Each tilt cylinder has two of these fittings, so 1,000 are needed a year. The fitting turns the oil through a right angle, from an upright steel tube into a hose. With the crossing of the two oil paths as datum, the tube comes from below and ends 7 mm short of it; it is 15.875 mm outside with a 2 mm wall. The hose leaves sideways by a swivel nut for an SAE J514 37° flare, 7/8-14 UNF male. A clamp on the tube begins 18 mm below the datum, and the neighbouring fitting's centre is 64 mm to the side. Oil is at 200 bar and needs a passage of at least 10 mm. A mechanic must be able to hold the fitting still while tightening the hose.

I cut it from 26 mm square S355 bar. The flats that remain take a spanner against the hose nut, and the underside, 13 mm below the centre, stays clear of the clamp. The flare nose is turned on one end, with a relief groove behind its thread; the block's corners are turned too.

The hose-side passage is 12.3 mm and runs 6 mm past the centre, so the 11 mm cross hole opens into it fully. The tube's socket is 16 mm wide, for a thin brazing gap, and 6 mm deep, three tube walls. Pressure pushes the fitting off with 20 MPa × 201 mm² = 4 kN. Over 299 mm² of braze that is 13 MPa, so the hose's pull has plenty left to use.

The part in CadQuery (millimetres):

```python
"""Hose elbow."""

from math import radians, tan
import cadquery as cq

UNF = 22.225
PASSAGE, CROSS_PASSAGE, SOCKET = 12.3, 11, 16
CUBE, CUBE_L, CUBE_END_D, CUBE_CORNER = 26, 27, 28, 4.5
SOCKET_DEPTH, CUBE_PAST = 6, 6
CUBE_FACE, CUBE_DIAGONAL = CUBE_L / 2, 37
FLARE_TIP, FLARE_THREAD_END, FLARE_D, FLARE_TIP_D = CUBE_FACE + 22, CUBE_FACE + 16.5, 19.5, 13.7
CUBE_BACK = [(-CUBE_FACE, CUBE_END_D), (CUBE_CORNER - CUBE_FACE, CUBE_DIAGONAL)]
FLARE_NECK = [(CUBE_FACE, FLARE_D), (CUBE_FACE + 4, FLARE_D), (CUBE_FACE + 4, UNF)]
FLARE_NOSE = [(CUBE_FACE - CUBE_CORNER, CUBE_DIAGONAL), (CUBE_FACE, CUBE_END_D), *FLARE_NECK, (FLARE_THREAD_END - 1.5, UNF),
              (FLARE_THREAD_END, FLARE_D), (FLARE_TIP - (FLARE_D - FLARE_TIP_D) / 2 / tan(radians(37)), FLARE_D), (FLARE_TIP, FLARE_TIP_D)]


def section(outside):
    """Half section of a round piece; the outline runs toward +x."""
    points = [(x, d / 2) for x, d in outside]
    return cq.Workplane("XY").polyline([(outside[0][0], 0), *points, (outside[-1][0], 0)]).close()


def drilled(d, start, end):
    """Half section of a hole drilled toward -x, with its 118 degree point."""
    return cq.Workplane("XY").polyline([(start, 0), (end - 0.3 * d, 0), (end, d / 2), (start, d / 2)]).close()


elbow = (
    section(CUBE_BACK + FLARE_NOSE).revolve(360, (0, 0, 0), (1, 0, 0))
    .intersect(cq.Workplane("XY").box(4 * CUBE_L, CUBE, CUBE))
    .cut(drilled(PASSAGE, FLARE_TIP, -CUBE_PAST).revolve(360, (0, 0, 0), (1, 0, 0)))
    .copyWorkplane(cq.Workplane("YX", origin=(0, 0, -CUBE / 2)))
    .pushPoints([(0, 0)])
    .cboreHole(CROSS_PASSAGE, SOCKET, SOCKET_DEPTH, CUBE / 2)
)

result = elbow
```
